This piece ties the tops of a robot's lift tower and stops its carriage; 120 are needed a year. From the front faces of the two upright rail bars and the tower's middle plane, the bars' ends offer M12 threads 12.5 mm back at ±144 and ±176; two buffers (M10, 50 mm in diameter) hang 13 mm back at ±90, and after 22 mm of their travel the carriage plate, 55 to 80 mm in front and 84 to 185 to each side, must meet steel. A boom 160 mm wide can lean back into the middle, where two M8 buffers at ±52 and an M12 × 1 sensor, 65 mm in front and looking at its flank, must await it; a runaway carriage brings 1 kJ, about 45 kN on average and 90 at the peak.

The carriage pushes this tie upward off the tower, so it works as a beam held at both ends. I cut it from 25 mm S355 plate: a bar 57 mm wide and 400 long, with two horns reaching 78 mm in front of the rail bars. The horns, from 90 to 130 mm off the middle, stand over the carriage plate as the steel stop, and leave the boom 10 mm on each side.

The buffers' M10 threads go through the plate. The boom's buffers screw into its front edge, and the sensor through one horn.

At the peak each buffer pushes with 45 kN, 54 mm inside the nearest screw: 2.4 kNm on (57 − 10) × 25² / 6 = 4,900 mm³, through a buffer's hole, is about 500 MPa if the ends could turn. Clamping lowers that, but the surface may yield. The fully plastic moment there, 2.5 kNm, isn't reached, so the bar holds. After a full-speed crash it must be checked; four screws free it.

The model, in CadQuery:

```python
"""Crown. Ties the tower's tops. The lift's buffers hang in line with its screws, and its horns are the steel stop behind them.
x runs back from the robot's turning axis: the rail bars' front faces lie at x = 365.3 (LIFT_RAIL_X). y = 0 is the tower's middle plane, and z = 0 the underside, on the bars' ends."""

import math
import cadquery as cq


def sin(a):
    return math.sin(math.radians(a))


def cos(a):
    return math.cos(math.radians(a))


def grid(xs, ys):
    return [(x, y) for x in xs for y in ys]


def pair(half, middle=0):
    return middle - half, middle + half


CLEAR = {3: 3.4, 4: 4.5, 5: 5.5, 6: 6.6, 8: 9, 10: 11, 12: 13.5, 16: 17.5, 20: 22}  # ISO 273
DRILL_POINT = 118
BOOM, FORE, TAIL = 1170, 1300, 260  # foot to elbow, elbow to wrist, elbow to top pivot
HEEL = BOOM * TAIL / FORE  # rear boom, from its foot to the lower link
BOOM_LEAN, FORE_DIP = 23, 45
UP_BOOM, DOWN_FORE = cq.Vector(-sin(BOOM_LEAN), 0, cos(BOOM_LEAN)), cq.Vector(-cos(FORE_DIP), 0, -sin(FORE_DIP))
D = cq.Vector(-82, 0, 1628)  # front boom's foot, on the reach slide
B = D - DOWN_FORE * TAIL  # lower link on the rear boom
A = B - UP_BOOM * HEEL  # rear boom's foot, on the lift carriage
BLOCK_H = 55
BAR_T = 25
BEARER_T = 25
PLATE_T = 25
NUT_RISE = 60
HEEL_RISE = 92
BUFFER = (50, 50, 10)  # diameter, length and stud; two at each end of each slide
BOOM_BUFFER, BOOM_BUFFER_Y, BUFFER_STUD_L = (30, 30, 8), 52, 16
CARRIAGE_X = A.x + HEEL_RISE  # front of the lift carriage
LIFT_X = CARRIAGE_X + PLATE_T + NUT_RISE
LIFT_RAIL_X = CARRIAGE_X + PLATE_T + BLOCK_H
LIFT_BUFFER_AT = grid(pair(90), [-8])  # on the nut bracket
LIFT_BUFFERS = [(LIFT_X - v, u) for u, v in LIFT_BUFFER_AT]
TOWER_HALF = 190
CROWN_X, CROWN_HORN, HORN_FRONT, HORN_SENSOR = (345, 402), (90, 130), 287, 300
CROWN_SCREWS = grid([LIFT_RAIL_X + BAR_T / 2], (-176, -144, 144, 176))
SENSOR_THREAD = 18


def near_and_far(half):
    """A polygon's points from its half on the +y side."""
    return half + [(x, -y) for x, y in reversed(half)]


(front, rear), (inner, outer), end = CROWN_X, CROWN_HORN, TOWER_HALF + 10
top = cq.Workplane("XY", origin=(0, 0, BEARER_T))
front_face = cq.Workplane("YZ", origin=(front, 0, BEARER_T / 2))
horn_side = cq.Workplane("XZ", origin=(HORN_SENSOR, -outer, BEARER_T / 2))
thread_start = horn_side.workplane(offset=SENSOR_THREAD - (outer - inner))

crown = (
    cq.Workplane("XY")
    .polyline(near_and_far([(front, inner), (HORN_FRONT, inner), (HORN_FRONT, outer), (front - 25, outer), (front, end), (rear, end)]))
    .close()
    .extrude(BEARER_T)
)
crown = crown.copyWorkplane(top).pushPoints(CROWN_SCREWS).hole(CLEAR[12], BEARER_T)
crown = crown.copyWorkplane(top).pushPoints(LIFT_BUFFERS).hole(BUFFER[2], BEARER_T)
crown = (
    crown.copyWorkplane(front_face)
    .pushPoints(grid(pair(BOOM_BUFFER_Y), [0]))
    .circle(BOOM_BUFFER[2] / 2)
    .cutBlind(BUFFER_STUD_L + 2)
)

# Tapped for a sensor on the horn's far side, and drilled clear from its outer side.
crown = crown.copyWorkplane(horn_side).pushPoints([(0, 0)]).hole(CLEAR[12], outer - inner - SENSOR_THREAD)
crown = crown.copyWorkplane(thread_start).pushPoints([(0, 0)]).cskHole(12, CLEAR[12], DRILL_POINT, SENSOR_THREAD)

result = crown
```
